- Foot plate of a rail carriage, on the side that holds the track drive. 60 a year.
- Datum: x from the track's middle, y from the carriage's middle.
- Below: two rail blocks, 100 wide, centred at x 590, y ±300, each with four M10 threads at 82 across by 62 along. They locate the carriage sideways.
- Above: a welded box with walls at x 367 to 377 and 652 to 662, and ends at y ±392.
- A drive plate, 136 x 208, lies on top at x 462.4, y 0. Its M12 screws are at 90 x 164, its 10 mm dowel at y +86 and an M10 adjusting screw at y -86. The pinion under it, 87 over its teeth, is lowered in from above.
- A limit switch, M18, hangs at x 637, y 0.
- Loads: 20 kN down or 6 kN up on the blocks; 10 kN along the rail at the pinion.
- Dust and wash water get into the box.

The blocks need one flat seat and a straight edge to lie against. A welded box can't give that as it comes, so I leave stock and mill it after welding.

The blank is laser-cut from 25 mm S235 plate, 310 x 800, which leaves 7 to 8 outside the walls for the weld. From x 540 outward the mill takes 5 off the underside. The step that remains is the shoulder for both blocks, and 20 mm stays above them for the M10 screws.

An opening of 130 lets the pinion through with 21 all round. The four M12 threads run the plate's full 25, about two diameters. The rack's 10 kN acts 40.5 off their middle, and its teeth add 3.6 kN sideways, so the worst screw passes 3.5 kN by friction, not just its quarter of 2.5. At grade 8.8 it clamps with about 40 kN, which holds 6 kN at a friction of 0.15, steel on steel. The reamed dowel hole is the pivot about which the drive plate turns to set the mesh, and the M10 thread opposite holds its adjuster.

The limit switch has a hole of 18.5. Four holes of 20 drain the box.

The part in OpenSCAD (millimetres):

```openscad
// Drive sole.

$fn = 96;

eps = 0.01;

CLEAR_M10 = 11;
DOWEL_SLIP = 10.02;
GAUGE = 590;
RUNNER = [100, 138, 48];
RUNNER_HOLES = [82, 62];
RACK = [26, 29];
TRACK_PINION_D = 81;
RACK_X = 516;
DRIVE_X = -(RACK_X - RACK[0] / 2 - TRACK_PINION_D / 2 - 0.1);  // as set, for 0.07 of backlash
LIMIT_X = 637;
LIMIT_SWITCH = [18, 80];
CARRIAGE = [1340, 800];
SOLE = [310, 25];
SOLE_R = 10;
SOLE_SKIM = 5;
DRIVE_SOLE_EDGE = GAUGE - RUNNER[0] / 2;
CARRIAGE_RUNNERS = [-300, 300];
ACCESS_D = 20;
SOLE_DRAINS = [for (y = [-340, -150, 150, 340]) [480, y]];
DRIVE_SCREWS = [90, 164];
DRIVE_SCREW_D = 12;
DRIVE_OPENING = 130;
DRIVE_PIVOT = 86;
DRIVE_PIVOT_D = 10;


function corners(at, size) =
    [for (i = [1, -1], j = [1, -1]) [at[0] + i * size[0] / 2, at[1] + j * size[1] / 2]];


module oblong(x0, x1, y0, y1, r) {
    translate([x0 + r, y0 + r])
        offset(r = r)
            square([x1 - x0 - 2 * r, y1 - y0 - 2 * r]);
}


// Round holes in the flat
module pierce(d, points) {
    for (p = points)
        translate(p)
            circle(d = d);
}


module sole_sheet() {
    difference() {
        oblong(CARRIAGE[0] / 2 - SOLE[0], CARRIAGE[0] / 2, -CARRIAGE[1] / 2, CARRIAGE[1] / 2, SOLE_R);
        pierce(ACCESS_D, SOLE_DRAINS);
        pierce(DRIVE_OPENING, [[-DRIVE_X, 0]], $fn = 192);

        // Runner screws
        for (y = CARRIAGE_RUNNERS)
            pierce(CLEAR_M10, corners([GAUGE, y], RUNNER_HOLES));

        // Drive: tapped for its screws and pivot, reamed for its dowel
        pierce(DRIVE_SCREW_D, corners([-DRIVE_X, 0], DRIVE_SCREWS));
        pierce(DRIVE_PIVOT_D, [[-DRIVE_X, -DRIVE_PIVOT]]);
        pierce(DOWEL_SLIP, [[-DRIVE_X, DRIVE_PIVOT]]);

        // Limit switch
        pierce(LIMIT_SWITCH[0] + 0.5, [[LIMIT_X, 0]]);
    }
}


module runner_seat(edge) {
    translate([edge, -CARRIAGE[1], -eps])
        cube([CARRIAGE[0] - edge, 2 * CARRIAGE[1], SOLE_SKIM + eps]);
}


difference() {
    linear_extrude(height = SOLE[1])
        sole_sheet();
    runner_seat(DRIVE_SOLE_EDGE);
}
```
